Twenty-two of these slats carry the pleated cloth of a folding hand fan, which makes 440,000 a year. They turn on a 1.6 mm pin, the datum, between two outer boards whose heads end 18 mm below it, 5.5 mm wide at the end, 9 mm at 11.5 mm below and 10.5 mm at 87.5 mm above, lower corners rounded to 2.5 and 20 mm; the heads should lie flush. Neighbours lean 0.25 degrees apart when closed and must bear face to face up to 6 mm above the pin, and all 22 get 24 mm there. From 88 to 192.7 mm a cloth panel, 5.4 mm wide at its inner end, is glued to one face, and the cloth needs 0.48 mm between neighbours. Open, they stand 6.5 degrees apart and the bare part should show no gaps. Fanning puts 0.1 N on each, 147 mm out.

At 1 mm thick, with one face planed to a 0.25 degree wedge below the 6 mm line, the slats sit 0.97 mm apart at the pin, 21.4 mm for the set. By 88 mm the spacing has grown to 1.36 mm. A full 1 mm there would leave 0.36 mm for the cloth, so the part that carries it is 0.85 mm thick and leaves 0.51 mm. The thickness eases down over the 8 mm before the shoulder.

The head and bare part follow the boards' outline. At the shoulder, 10.5 mm covers 6.9 degrees, so open neighbours overlap. Beyond it a rib, 3.8 mm tapering to 2 mm, ends at 180 mm, inside the cloth. Its root sees 0.1 x 60 = 6 N mm on 0.46 mm³, or 13 MPa, easy for cherry with the grain lengthwise. Corners of 1.6 mm radius at the root suit the cutter and resist splitting.

Each is planed, drilled (1.85 mm) and routed from veneer.

CAD program (CadQuery, mm):

```python
"""Stick, lying flat: the rivet, its pin, passes through the origin along Z, and X runs up the stick."""

from math import radians, tan
import cadquery as cq

HEAD = 18
SHOULDER = 87.5
HEAD_W, SHOULDER_W = 9, 10.5  # widths across the faces
NOSE_W, NOSE_L, NOSE_R, CHEEK_R = 5.5, 6.5, 2.5, 20  # outline of the rounded head
HOLE_D, ROOT_R = 1.85, 1.6  # rivet hole, and the inside corners at the shoulder
STICK_T = 1
RIB_END, RIB_W, RIB_END_W, RIB_END_R = 180, 3.8, 2, 0.8  # the rib inside its fold
RIB_T, RIB_RAMP = 0.85, 8  # eased down below the shoulder, where the stick is still wide, to leave room for the cloth
SPLAY = 0.25
TAPER_END = 6  # the wedges run out this far above the rivet


def slope(degrees):
    return tan(radians(degrees))


def slat_outline(root, end, end_r):
    """Head and gorge, the same on all slats; from the shoulder it steps in to root and runs on to end."""
    half = [(-HEAD, NOSE_W / 2), (NOSE_L - HEAD, HEAD_W / 2), (SHOULDER, SHOULDER_W / 2), root, end]
    outline = (
        cq.Workplane("XY")
        .polyline([(x, -y) for x, y in half] + half[::-1])
        .close()
        .extrude(STICK_T, both=True)
    )
    for (x, y), radius in zip([*half[:2], root, end], [NOSE_R, CHEEK_R, ROOT_R, end_r]):
        corners = cq.selectors.BoxSelector((x - 0.1, -y - 0.1, -STICK_T), (x + 0.1, y + 0.1, STICK_T))
        outline = outline.edges("|Z").edges(corners).fillet(radius)
    return outline


def stick_outline():
    return slat_outline((SHOULDER, RIB_W / 2), (RIB_END, RIB_END_W / 2), RIB_END_R)


def wedge(thickness, angle):
    """The thickness of a head at its nose and where its wedge runs out."""
    return [(-HEAD, thickness - (HEAD + TAPER_END) * slope(angle)), (TAPER_END, thickness)]


STICK_FACE = [*wedge(STICK_T, SPLAY), (SHOULDER - RIB_RAMP, STICK_T), (SHOULDER, RIB_T), (RIB_END, RIB_T)]

stick = (
    cq.Workplane("XZ", origin=(0, 0, -STICK_T / 2))
    .polyline([(-HEAD, 0), (RIB_END, 0), *STICK_FACE[::-1]])
    .close()
    .extrude(SHOULDER_W, both=True)
    .intersect(stick_outline())
    .cut(cq.Workplane("XY").circle(HOLE_D / 2).extrude(STICK_T, both=True))
)

result = stick
```
